This plate closes the far end of a feed stage and holds the only thrust bearing of its ball screw. We build five a year.

Datum: bench level, on the centreline, at the plate's inner face. The stage's base ends there, 40 wide and 19 high, with M4 threads at y = ±12, z = 8.3, and 3 mm dowels standing out 4 at y = ±16.5, z = 3.8. The screw's axis is at z = 44. Its bearing is a 608 (8 × 22 × 7), whose shields are 19 across and sunk 0.3, and it must take 311 N either way. A retainer covers it from inside, with M3 screws 14.5 from the axis on a line 30° off level. The shaft ends 8.9 beyond the inner face and carries a circlip that reaches 7 from the axis. Two 8 mm rubber buffers are bonded on at y = ±11, z = 26.5.

At full stroke a groove 44.3 wide, with its roof at z = 61, passes over the plate.

The bearing has to be caught both ways and stay on the screw's axis. I mill the plate from 6061-T6, 8 thick, and cut the bearing seat, dowel holes and retainer threads in one clamping from the inner face, so their positions don't depend on a second set-up.

The seat is 22.02 across and 7 deep, which leaves a 1 mm lip behind the outer ring. At 311 N its root carries 311/(π × 22 × 1) = 4.5 MPa in shear. The lip's 16 mm opening lets the circlip through.

The plate is 42 wide and 57.5 high, so it passes under the groove with 3.5 above and just over 1 each side. That still leaves 2.5 of metal over the seat. Counterbores 4.5 deep sink the M4 heads in the outer face.

The part in FreeCAD (millimetres):

```python
"""Feed end plate."""

import math

import FreeCAD as App
import Part
from FreeCAD import Vector

PITCH = {2.5: 0.45, 3: 0.5, 4: 0.7, 5: 0.8}
CLEAR = {2.5: 2.9, 3: 3.4, 4: 4.5, 5: 5.5}
HEAD_ROOM = {2.5: 5, 3: 6, 4: 8}  # counterbores for socket heads
RUN_OUT = 2  # pitches that a blind hole is drilled past its thread
LEAD_IN = 0.4
SLIP = 0.02
REAM_STOCK, REAM_RUN_OUT = 0.2, 0.6
SCREW_Z = 44
PORT_Y = 12
PORT_Z = 8.3
FEED_DOWEL, FEED_DOWEL_Y, FEED_DOWEL_Z = (3, 8), 16.5, 3.8  # two set the plate, and so the screw's axis, on the stage's base
PLATE_T, PLATE_W, PLATE_CORNER = 8, 42, 4
END_PLATE_H = SCREW_Z + 13.5
PORT_SINK = 4.5
FEED_BEARING = (8, 12.5, 12.9, 22, 7)  # 608-ZZ: bore, inner ring, shields' bore, outside, width
FEED_SEAT_D, FEED_LIP_D = FEED_BEARING[3] + SLIP, 16
RETAINER_HOLES = 29
RETAINER_ANGLE = 30
RETAINER_THREAD = 5.8
X = Vector(1, 0, 0)
NX = Vector(-1, 0, 0)


def tapped(shape, point, way, d, depth):
    """A blind metric thread, with the tap drill's run-out below it."""
    shape = bore(shape, point, way, d, depth)
    return bore(shape, point, way, d - PITCH[d], depth + RUN_OUT * PITCH[d])


def bore(shape, point, way, d, depth, lead_in=0):
    """A hole from a point on a face whose outward normal is way."""
    shape = shape.cut(Part.makeCylinder(d / 2, depth, point, -way))
    if lead_in:
        shape = shape.cut(Part.makeCone(d / 2 + lead_in, d / 2, lead_in, point, -way))
    return shape


def counterbored(shape, point, way, d, sink, depth):
    shape = bore(shape, point, way, CLEAR[d], depth)
    return bore(shape, point, way, HEAD_ROOM[d], sink)


def reamed(shape, point, way, d, depth):
    """A blind dowel hole, with the drill's run-out below it."""
    shape = bore(shape, point, way, d, depth)
    return bore(shape, point, way, round(d - REAM_STOCK, 1), depth + REAM_RUN_OUT)


def upright_plate(t, width, bottom, top, corner):
    """A plate across x, from x = 0, with its two upper corners cut off."""
    y = width / 2
    outline = Part.makePolygon([
        Vector(0, -y, bottom),
        Vector(0, y, bottom),
        Vector(0, y, top - corner),
        Vector(0, y - corner, top),
        Vector(0, -y + corner, top),
        Vector(0, -y, top - corner),
        Vector(0, -y, bottom),
    ])
    return Part.Face(outline).extrude(Vector(t, 0, 0))


PORTS = [(y, PORT_Z) for y in (-PORT_Y, PORT_Y)]
FEED_DOWELS = [(y, FEED_DOWEL_Z) for y in (-FEED_DOWEL_Y, FEED_DOWEL_Y)]
RETAINER_SCREWS = [
    (RETAINER_HOLES / 2 * math.cos(math.radians(a)), RETAINER_HOLES / 2 * math.sin(math.radians(a)))
    for a in (RETAINER_ANGLE, RETAINER_ANGLE + 180)
]


def plate_dowel_holes(shape, x, way):
    for y, z in FEED_DOWELS:
        shape = reamed(shape, Vector(x, y, z), way, FEED_DOWEL[0] + SLIP, FEED_DOWEL[1] / 2 + 0.5)
    return shape


plate = upright_plate(PLATE_T, PLATE_W, 0, END_PLATE_H, PLATE_CORNER)
seat = Vector(0, 0, SCREW_Z)  # seat of a 608 bearing
plate = bore(plate, seat, NX, FEED_SEAT_D, FEED_BEARING[4], LEAD_IN)
plate = bore(plate, seat, NX, FEED_LIP_D, PLATE_T)
for y, z in RETAINER_SCREWS:
    plate = tapped(plate, Vector(0, y, SCREW_Z + z), NX, 3, RETAINER_THREAD)
for y, z in PORTS:
    plate = counterbored(plate, Vector(PLATE_T, y, z), X, 4, PORT_SINK, PLATE_T)
plate = plate_dowel_holes(plate, 0, NX)

result = plate.removeSplitter()
Part.show(result)
```
